- The thumb of a prosthetic hand swings on this part.
- Supports: two aluminium cheeks, each 3.2 mm thick, 9.6 mm apart and 16 mm over their outsides, with reamed holes of 4.72 mm.
- Between them turns a brass bushing, 4.76 mm in the bore before it is pressed in, 9.2 mm long. It brings up to 390 N across the axis.
- It is reached only through a 5.8 mm hole in the skin on each side.
- It is kept in by two 4-40 UNC screws, 6.35 mm long, with 5.56 mm heads.
- A fitter must be able to draw it out from either side with a hex key and pliers.
- Washed daily; 400 hands a year, one in each.

Because the cheeks carry the load, the axle is a plain pin of 4.70 mm: 0.02 mm free in their holes, so it slides in by hand. It is 16 mm long, flush with both cheeks, and the screw heads overlap the holes and keep it there.

Both ends are tapped 7.5 mm deep, with a 2.25 mm bore right through. Take one screw out and push the axle from that end with a 4 mm hex key, until pliers can grip the other screw's head and draw it out through the skin.

The threads weaken it, so I check there. With 195 N at each cheek, 12.8 mm apart, and the load spread over the bushing, the moment is 195 × (6.4 − 2.3) = 800 N mm. A tube of 4.7 over 2.84 mm has a section modulus of 8.8 mm³: 91 MPa, low for stainless 303.

That grade also turns and taps easily. Chamfers of 0.3 mm lead it into the holes.

The part in FreeCAD (millimetres):

```python
"""Axle."""

import FreeCAD as App
import Part
from FreeCAD import Vector

CORE_W = 16
AXLE_D, AXLE_L = 4.7, CORE_W  # runs with 0.04 of play once the press fit has closed the bushing
AXLE_BORE, AXLE_THREAD, AXLE_SINK = 2.25, 7.5, 3.1
SCREW_D = 2.84
BREAK = 0.3  # lead-in of small parts

axle = Part.makeCylinder(AXLE_D / 2, AXLE_L)
axle = axle.makeChamfer(BREAK, [e for e in axle.Edges if isinstance(e.Curve, Part.Circle)])
axle = axle.cut(Part.makeCylinder(AXLE_BORE / 2, AXLE_L))
for z, direction in ((AXLE_L, Vector(0, 0, -1)), (0, Vector(0, 0, 1))):
    end = Vector(0, 0, z)
    axle = axle.cut(Part.makeCylinder(SCREW_D / 2, AXLE_THREAD, end, direction))
    # 90 degree countersink: as deep as its radius
    axle = axle.cut(Part.makeCone(AXLE_SINK / 2, 0, AXLE_SINK / 2, end, direction))

result = axle.removeSplitter()
Part.show(result)
```
